A lantern's flat cotton wick, 2 mm thick, is moved up and down by toothed wheels on a 3 mm shaft, which is knurled where they sit. The shaft's axis lies 5.1 mm from the wick's middle plane. Each wheel reaches the wick through a slot, 1.2 mm wide and 9 mm long, in the 0.35 mm wall of the wick's tube, whose inner face is 1.15 mm from that plane. It should grip well enough for the squeezed wick to hold its height, without cutting through, and move it 25 to 30 mm a turn. The wheel must turn with the shaft, which brings it up to 0.05 N·m. It works in kerosene. Each lantern has two, so 1,000,000 a year.

A million flat wheels a year point to blanking, with bore and teeth cut in one stroke so that they stay concentric. The material is 0.8 mm DC01 steel, zinc plated. In the 1.2 mm slot that leaves 0.2 mm a side.

The tips reach a radius of 5 mm and so bite 5 - (5.1 - 1) = 0.9 mm into the wick, a little under half its thickness. With the bite's middle at 4.55 mm radius, a turn moves the wick 2π x 4.55 = 28.6 mm.

Twelve teeth, about 1.1 mm deep, let the cotton fill the gaps between them. Tips and roots are rounded to 0.25 mm, so the teeth press into the weave more than they cut it.

The 2.94 mm bore is 0.06 mm smaller than the shaft, for a press fit without a key: the shaft's knurl bites into the bore. Its hold at 0.05 N·m is to be tested.

The part in OpenSCAD (millimetres):

```openscad
// Star wheel.

$fn = 96;

WHEEL_R = 5;
WHEEL_ROOT = 3.8;
WHEEL_T = 0.8;
TEETH = 12;
SHAFT_D = 3;
WHEEL_BORE = SHAFT_D - 0.06;
FILLET_R = 0.25;
eps = 0.01;

module star() {
    polygon([
        for (k = [0 : 2 * TEETH - 1])
            let (r = k % 2 == 0 ? WHEEL_R + 0.2 : WHEEL_ROOT, a = k * 180 / TEETH)
            [r * cos(a), r * sin(a)]
    ]);
}

// Rounds the tips and the roots of the teeth alike.
module rounded_star() {
    offset(r = -FILLET_R)
        offset(r = 2 * FILLET_R)
            offset(delta = -FILLET_R)
                star();
}

module wheel() {
    difference() {
        linear_extrude(height = WHEEL_T, center = true)
            rounded_star();
        cylinder(h = WHEEL_T + 2 * eps, d = WHEEL_BORE, center = true);
    }
}

wheel();
```
